The rear wheel of an outdoor robot's belt track turns on this fixed axle, which is clamped between two 3 mm plates, 38 mm apart, at any point along their 7 mm slots, 5.1 mm wide, so that the belt can be tightened. Counted from the inner plate's face, the axle meets a block with an 8.2 mm bore at 0 to 4 mm, the wheel's two 8 × 16 × 5 mm bearings at 8 to 13 and 27 to 32 mm (inner rings 10.6 mm across, with a loose tube between them), a loose ring at 32 to 34 mm and a second such block at 34 to 38 mm. Belt pull and a hard set-down together load the wheel with up to 250 N across the axle, centred at 20 mm, on wet and dusty roads; 40 axles a year.

The axle must carry 250 N, locate the wheel and let the whole row of parts be clamped. Stainless steel 303 needs no coating on wet roads and turns easily from bar.

The shaft is 7.98 mm across, a sliding fit in the bearings. A 10 mm collar from 4 to 8 mm sets the wheel's position. It is smaller than the 10.6 mm inner ring, so it touches nothing that turns.

The axle is 37.6 mm long and ends 0.2 mm short of each plate. M5 screws in its ends therefore squeeze the blocks, collar, rings and tube, not the axle's own ends. Their threads are 10.5 mm deep.

Chamfers of 0.5 mm help the shaft into the loose tube.

With the plates as supports, the axle carries 250 × 18/38 × 10.5 = 1,240 N mm at the inner bearing. Over the drilled section's 42 mm³ that is 30 MPa.

The model, in CadQuery:

```python
"""Rear axle. Its ends lie in the two tension blocks."""

from math import radians, tan
import cadquery as cq

PITCH = {2: 0.4, 2.5: 0.45, 3: 0.5, 4: 0.7, 5: 0.8}  # ISO metric coarse
TAP_DEPTHS = {3: (6.5, 8.5), 4: (9.5, 12), 5: (10.5, 14)}  # blind holes: thread, drill
TRACK_GAP = 38
BELT_MID = 20
WHEEL_W = 30
DISH_DEPTH = 3
BLOCK_T = 4
WHEEL_BEARING = (8, 16, 5, 10.6)
SHAFT_PLAY = 0.02
AXLE_L = TRACK_GAP - 0.2  # where its outer end lies, inside the second block: the screw clamps the blocks, loose ring, tube and inner rings
AXLE_LEAD_IN = 0.5
AXLE_COLLAR_D = 10
REAR_AXLE_SCREW = 5


def tapped_hole(size):
    """A blind thread with its countersink and drill point, running down from z = 0."""
    (thread, deep), core = TAP_DEPTHS[size], (size - PITCH[size]) / 2
    return (
        cq.Workplane("XZ")
        .polyline([(0, 0), (0, -deep - core * tan(radians(31))), (core, -deep), (core, -thread), (size / 2, -thread), (size / 2, -0.2), (size / 2 + 0.2, 0)])
        .close()
        .revolve(360, (0, 0), (0, 1))
    )


WHEEL_FROM = BELT_MID - WHEEL_W / 2
AXLE_COLLAR_L = WHEEL_FROM + DISH_DEPTH

hole, shaft, start = tapped_hole(REAR_AXLE_SCREW), (WHEEL_BEARING[0] - SHAFT_PLAY) / 2, TRACK_GAP - AXLE_L
collar = cq.Workplane("XY", origin=(0, 0, BLOCK_T)).circle(AXLE_COLLAR_D / 2).extrude(AXLE_COLLAR_L - BLOCK_T)
axle = (
    cq.Workplane("XY", origin=(0, 0, start))
    .circle(shaft)
    .extrude(AXLE_L - start)
    .faces("<Z or >Z")
    .edges()
    .chamfer(AXLE_LEAD_IN)
    .union(collar)
    .cut(hole.translate((0, 0, AXLE_L)))
    .cut(hole.rotate((0, 0, 0), (1, 0, 0), 180).translate((0, 0, start)))
)

result = axle
```
